A lithium battery lies under the deck of a small robot, and users put screws of any length into the deck's spare holes. Keep those screws off the battery.

Datum: body centre, x across, y along, in mm. The deck is 3 thick, and the battery's top is 8 below its underside, from y 21 to 55. The holes to shut are M3 at (±10, 43), M2 at (±7, 23) and (±13.5, 23), and squares 5 × 6 at (±7, 29). Leads need the slot between x ±9.5 from y 11.5 to 18.5, and the two windows that start at x ±14 from y 45 to 75; leave these open. Payload screws, M3, pass down at (±10, 72) into posts that can be cut to suit. Free M2 holes in the deck: (±13.5, 14) and (±5, 78).

Expect a screw driven hard by hand. 500 a year.

A screw's tip pressed on a sheet would crack acrylic, so this is polycarbonate. A laser would char it, so it is cut by a router; a 3 mm cutter fits its inner corners. At 3 mm thick and flat against the deck, it lies 5 mm above the battery.

A hard push sets the thickness. The guard spans 58 mm, from the screws in its ears to the payload's posts, and the M3 holes at y 43 lie midway. If its ends can turn, 100 N there bows it by 100 × 58³ / (48 × 2,300 × 63) = 2.8 mm; twist adds under 1 mm, so it stays clear. A 2 mm sheet would lie 6 mm above the battery but bow 9.5 mm, onto it.

The outline follows what must be shut and what must stay open. It is 35 mm wide over the spare holes, then narrows to 28 mm at y 45 and runs between the two windows. At the other end it stops at the lead slot's edge, and an ear passes on each side of the slot.

Three M2 screws with nuts hold it: one in each ear at y 14 and one at (5, 78). All three lie outside the battery's outline, so their own tips can't reach it. The tail of the guard also passes the payload's two M3 screws. The posts below are cut 3 mm short, and clamp it there.

The part in build123d (millimetres):

```python
"""Battery guard."""

from build123d import *

M2_CLEAR, M3_CLEAR = 2.2, 3.2
FAR_WINDOW = [(14, 45), (19, 45), (31, 57), (31, 63), (19, 75), (14, 75)]
WIRE_SLOT, WIRE_SLOT_Y = (19, 7), 15
PAYLOAD_AT = (10, 72)
GUARD_EAR_AT, GUARD_END_AT = (13.5, 14), (5, 78)  # the guard's screws: one in each ear, and one at its far end
GUARD_THICK, GUARD_RIM = 3, 4  # a sheet under the deck shuts the spare holes that lie over the battery


def both_sides(points):
    return sorted({(s * x, y) for x, y in points for s in (-1, 1)})


def flipped(points):
    """An outline's mirror image across the y axis, in the same sense."""
    return [(-x, y) for x, y in reversed(points)]


(x, y), (window_x, window_y), slot_end = GUARD_EAR_AT, FAR_WINDOW[0], WIRE_SLOT_Y + WIRE_SLOT[1] / 2
side = [(x - GUARD_RIM, slot_end), (x - GUARD_RIM, y - GUARD_RIM), (x + GUARD_RIM, y - GUARD_RIM), (x + GUARD_RIM, window_y - GUARD_RIM),
        (window_x, window_y), (window_x, GUARD_END_AT[1] + GUARD_RIM)]
with BuildPart() as guard:  # it lies between the deck's far windows, with an ear on each side of the wire slot
    with BuildSketch() as outline:
        Polygon(side + flipped(side), align=None)
        fillet(outline.vertices(), 2)
        with Locations(both_sides([PAYLOAD_AT])):
            Circle(M3_CLEAR / 2, mode=Mode.SUBTRACT)
        with Locations(GUARD_END_AT, *both_sides([GUARD_EAR_AT])):
            Circle(M2_CLEAR / 2, mode=Mode.SUBTRACT)
    extrude(amount=GUARD_THICK)

result = guard.part
```
